The scrubber's dirty-water tank should hold 30 litres. A vacuum motor on its roof draws 10 kPa. The clean-water tank has the mirrored room on the other side and should come from the same tooling, so plan on 240 shells a year.

Datum: the floor between the drive wheels, x aft, y right, z up, in mm.

- Room: x -237 to 276, y -275 to -25, z 227 to 652, with straps across the top. Ahead of x 80 it starts at z 450, on a shelf.
- Screws in this room: they stand 4 mm in from the front wall and 3 mm in from the outer one. On the floor there is a head 13 wide and 8 high at x 88, y -215, and the tip of a rear cover screw comes up to z 227 at x 253, y -170.
- A suction hose swings at the inner rear: keep out of a cone about x 255, y 0, of radius 62 at z 227 and 22 at z 330.
- Roof: a welded collar of 220 × 192 centred at x -78, y -148, and a neck for a 110 hole at x 150, y -148.
- Floor: a drain for a 25 hole at x 149, y -190.
- Inner wall: a level switch for a 30 hole at x -170, z 605.

A closed shell of this size, at 240 a year, points to rotational moulding in HDPE: the tool is cheap, and fittings weld in. The wall is 5 mm.

The shape fills the room: 500 mm long, 244 wide and 423 high, with a heel 180 mm long behind the shelf. To the brim it holds about 30 litres. The level switch sits 40 mm under the roof, so it trips at about 25, which falls 5 short. No shape cures that within the brief: even a square-edged shell with 5 mm walls, right up to the screws, would hold only 27.6 litres below the switch (499 × 150 mm above the shelf's level and 186 × 223 mm below it, 237 mm wide).

The lead engineer therefore has to choose before the mould is made:

- The room grows: the straps, the roof and the switch go up by 45 mm, which adds the missing 5 litres at 0.113 m² of plan area. The robot's lid must go up as far, since it clears the vacuum motor on the roof by only about 10 mm.
- The room stays: the clean tank may take only 25 litres a run, and the need for 30 is missed.

The shell is drawn for the room that the brief gives.

One mould serves both sides because the shell is symmetrical about its own middle plane. The hollow for the swinging hose is therefore on both sides of the heel, though each tank needs only one.

Vacuum is the hard load, since flat 5 mm walls suck in. Three upright hollows, 6 mm deep, stiffen each side, and most edges are rounded by 20 mm or more. How far the walls still move has to be tested.

Openings are cut afterwards. The hatch's is 207 × 179 mm, so 6.5 mm of roof lies under the collar's edge all round.

CAD program (build123d, mm):

```python
"""Recovery tank. Its origin is at x 0, y -148, z 227 from the brief's datum; the axes point the same way."""

from functools import cache
from math import hypot
from build123d import *

SIDES = (-1, 1)  # left, right
LOW = (Align.CENTER, Align.CENTER, Align.MIN)
AFT = (1, 0, 0)
UP = (0, 0, 1)
DOWN = (0, 0, -1)
RECESS_X = 149
CHASSIS_TOP = 227
WALL_TOP = 652
SHELF_Z = 450
TANK_Y, TANK_W, TANK_X, TANK_LEG, TANK_WALL, TANK_R = 148, 244, (-228, 272), 92, 5, 20
TANK_HEEL_R = 30  # clears the tips of the rear cover's screws
FUNNEL_X, FUNNEL_R, FUNNEL_H, FUNNEL_EDGE_R = 255, (68, 20), 110, 12  # hollows in the two heels make a funnel, in which the suction hose swings
TANK_H, TANK_STEP = WALL_TOP - 2 - CHASSIS_TOP, SHELF_Z - CHASSIS_TOP  # 30 litres
BEAD_X, BEAD_R, BEAD_DEPTH = (-110, 40, 182), 60, 6  # they stiffen the sides
HATCH_X = -78
HATCH = (220, 192, 12)
HATCH_R = 30
MOUTH_FLANGE = (7, 4)
MOUTH_PLAY = 0.5
FLOAT_BOSS = [(30, -9, 0), (38, 0, 5)]  # a spin-weld fitting
FILLER_X = 150
FILLER_D = 110
DRAIN_Y = 190
DRAIN_BORE = 25
FLOAT_AT = [(-170, 605), (134, 268)]  # (x, z) in the inner walls: recovery tank full, clean tank empty


def side_view(y=0):
    """A sketch plane with x and z as in the robot; its normal is -y."""
    return Plane.XZ.offset(-y)


def at(point, way=UP, x_dir=None):
    """A place whose z points along way."""
    return Plane(point, x_dir=x_dir, z_dir=way).location


def rounded(points, radii):
    """A polygon whose corners have these radii (one for all, or one each)."""
    with BuildSketch() as shape:
        Polygon(*points, align=None)
        for corner, radius in zip(points, radii if isinstance(radii, (list, tuple)) else [radii] * len(points)):
            if radius:
                fillet(shape.vertices().sort_by_distance((*corner, 0))[0], radius)
    face = shape.sketch.face()
    return Sketch([face if face.normal_at().Z > 0 else -face])


def drill(d, *places, depth=12):
    """Holes in the piece that is being built, along the z of each place and depth to both sides of it."""
    with Locations(*places):
        Cylinder(d / 2, 2 * depth, mode=Mode.SUBTRACT)


def pair(x, y, dx=0, dy=0):
    return [(x + side * dx, y + side * dy) for side in SIDES]


@cache
def tank_body(inset=0):
    (x0, x1), leg, step = TANK_X, TANK_LEG + inset, TANK_STEP + inset
    side = [(leg, inset), (x1 - inset, inset), (x1 - inset, TANK_H - inset), (x0 + inset, TANK_H - inset), (x0 + inset, step), (leg, step)]
    with BuildPart() as body:
        radii = [r - inset for r in (TANK_R + 2, TANK_HEEL_R, TANK_R + 2, TANK_R + 2, TANK_R + 2)] + [12 + inset]
        extrude(side_view() * rounded(side, radii), amount=TANK_W / 2 - inset, both=True)
        fillet([edge for face in body.faces().filter_by(Axis.Y) for edge in face.edges()], TANK_R - inset)
        with Locations([p for x in BEAD_X for p in pair(x, 0, dy=TANK_W / 2 + BEAD_R - BEAD_DEPTH)]):
            Cylinder(BEAD_R + inset, TANK_H, align=LOW, mode=Mode.SUBTRACT)
        grow = inset * hypot(FUNNEL_H, FUNNEL_R[0] - FUNNEL_R[1]) / FUNNEL_H
        with Locations(pair(FUNNEL_X, 0, dy=TANK_Y)):
            Cone(*[r + grow for r in FUNNEL_R], FUNNEL_H, align=LOW, mode=Mode.SUBTRACT)
        fillet([edge for face in body.faces().filter_by(GeomType.CONE) for edge in face.edges()], FUNNEL_EDGE_R - inset)
    return body.part


FLOAT_PLACES = [at((x, -side * TANK_W / 2, z - CHASSIS_TOP), (0, -side, 0)) for side, (x, z) in zip(SIDES, FLOAT_AT)]


def drain_place(side):
    return at((RECESS_X, side * (DRAIN_Y - TANK_Y)), DOWN, AFT)


def tank(side):
    with BuildPart() as shell:
        add(tank_body())
        add(tank_body(TANK_WALL), mode=Mode.SUBTRACT)
        drill(FILLER_D, (FILLER_X, 0, TANK_H), depth=8)
        drill(DRAIN_BORE, drain_place(side), depth=8)
        drill(FLOAT_BOSS[0][0], FLOAT_PLACES[side > 0], depth=8)
    return shell.part


def about_hatch(length, width, radius, grow):
    x, y = length / 2 + grow, width / 2 + grow
    return Pos(HATCH_X, 0) * rounded([(-x, -y), (x, -y), (x, y), (-x, y)], radius + grow)


def hatch_outline(inset=0):
    return about_hatch(*HATCH[:2], HATCH_R, -inset)


ROOF_CUT = MOUTH_FLANGE[0] - MOUTH_PLAY  # the hole in the roof lies so far inside the hatch's outline

with BuildPart() as shell:
    add(tank(-1))
    extrude(Pos(0, 0, TANK_H) * hatch_outline(ROOF_CUT), amount=8, both=True, mode=Mode.SUBTRACT)

result = shell.part
```
